- Supports the free end of an 8 mm stainless lead screw so that it neither droops nor whips. One part must fit two axes of a gantry.
- Datum: the screw's axis.
- First place: a 2 mm steel wall square to the screw, 1 mm beyond its end. The moving carriage plate comes to 13 mm from this wall. On one side a 2 mm flange lies on the wall, its edge 9 mm from the axis.
- Second place: the end edge of a 10 mm aluminium plate. The plate's middle is 27 mm from the axis and its far face 32 mm; beside the screw's end, a cover's inner wall stands 2 mm outside that face. The screw runs 9 mm past the edge.
- The longer screw measures 570 mm and weighs 190 g. With its nut near the motor, 540 mm hang free.
- The motor takes the thrust, so this part sees only side load, about 1 N.
- It stands near open samples, so dry running is preferred.
- 600 a year for both places.

Without support, 540 mm of screw would droop by 0.0033 × 540⁴ / (8 × 193,000 × 201) = 0.9 mm, even reckoned as a plain 8 mm rod, and would swing when turned. The side load is only about 1 N, so a plain bore is enough and a ball bearing is not needed.

Acetal runs dry on stainless steel. The block is milled, with an 8.1 mm bore that leaves 0.05 mm round the screw.

At 10 mm thick it holds 9 mm of screw in either place and stays 3 mm clear of the carriage plate, its screw heads 0.8 mm. The end away from the screw holes stops 8 mm from the axis, 1 mm clear of the flange on the wall.

Two screw holes lie 27 mm from the bore, over the middle of the 10 mm plate's edge. The block ends 5 mm beyond them, flush with the plate's far face and 2 mm inside the cover. The same holes serve at the wall. They are 4.5 mm for M4 screws, and that play lets the block settle on the screw's own line before it is tightened.

The part in CadQuery (millimetres):

```python
"""Screw steady."""

import cadquery as cq

PLATE_T = 10
BEAM_X = 230
Y_SCREW = (208, 390)
STEADY_REACH = BEAM_X + PLATE_T / 2 - Y_SCREW[0]
CLEARANCE = {2.5: 2.9, 3: 3.4, 4: 4.5, 5: 5.5, 6: 6.6}

result = (
    cq.Workplane("XY")
    .center(STEADY_REACH / 2 - 1.5, 0)
    .rect(STEADY_REACH + 13, 26)
    .extrude(PLATE_T)
    .edges("|Z")
    .fillet(3)
    .faces(">Z")
    .workplane(origin=(0, 0, PLATE_T))
    .hole(8.1)
    .pushPoints([(STEADY_REACH, -8), (STEADY_REACH, 8)])
    .hole(CLEARANCE[4])
)
```
